A robot's height slide is greased through a window in the side of its aluminium box. Design the lid for that window; 400 a year.

On the box's side, x runs forward from the tool face and z up from the tool axis. The window spans x 34 to 58 and z −48 to −8. Four M3 threads surround it, at x 29.5 and 62.5, z −50 and −6. A sensor amplifier on the same side ends at x 23, and the side itself ends at x 71.5 and z −70. The lid sits close to the cutting nozzle, in spatter and dust, and comes off at each greasing. It carries no load. Keep it within 5 mm of the box.

Spatter and repeated handling decide the material: 2 mm stainless 304 needs no paint that could burn or chip, and stays flat when the screws are tightened. A flat blank is laser-cut and tumbled, so no edge cuts a fitter's fingers.

It measures 42 × 76 mm, from x 25 to 67 and z −66 to 10, with 3 mm corners. That leaves 2 mm to the amplifier and 4.5 mm to the box's front edge. It overlaps the window by 9 mm at the sides and 18 mm above and below, so dust has a long way in without a gasket.

The four holes are 3.4 mm, which lets M3 screws find their threads without fuss. With button heads the lid stands under 4 mm proud.

CAD program (CadQuery, mm):

```python
"""Slide cover, drawn lying flat: x is the box's x, y is the box's z, and the thickness runs outward from the box's side at z = 0."""

import cadquery as cq

SLIDE_COVER = (25, 67, -66, 10, 3)  # u0, u1, v0, v1, corner radius
SLIDE_COVER_SCREWS = [(u, v) for u in (29.5, 62.5) for v in (-50, -6)]
SHIELD_THICKNESS = 2

u0, u1, v0, v1, r = SLIDE_COVER

result = (
    cq.Workplane("XY")
    .center((u0 + u1) / 2, (v0 + v1) / 2)
    .rect(u1 - u0, v1 - v0)
    .extrude(SHIELD_THICKNESS)
    .edges("|Z")
    .fillet(r)
    .cut(
        cq.Workplane("XY")
        .pushPoints(SLIDE_COVER_SCREWS)
        .circle(1.7)
        .extrude(SHIELD_THICKNESS)
    )
)
```
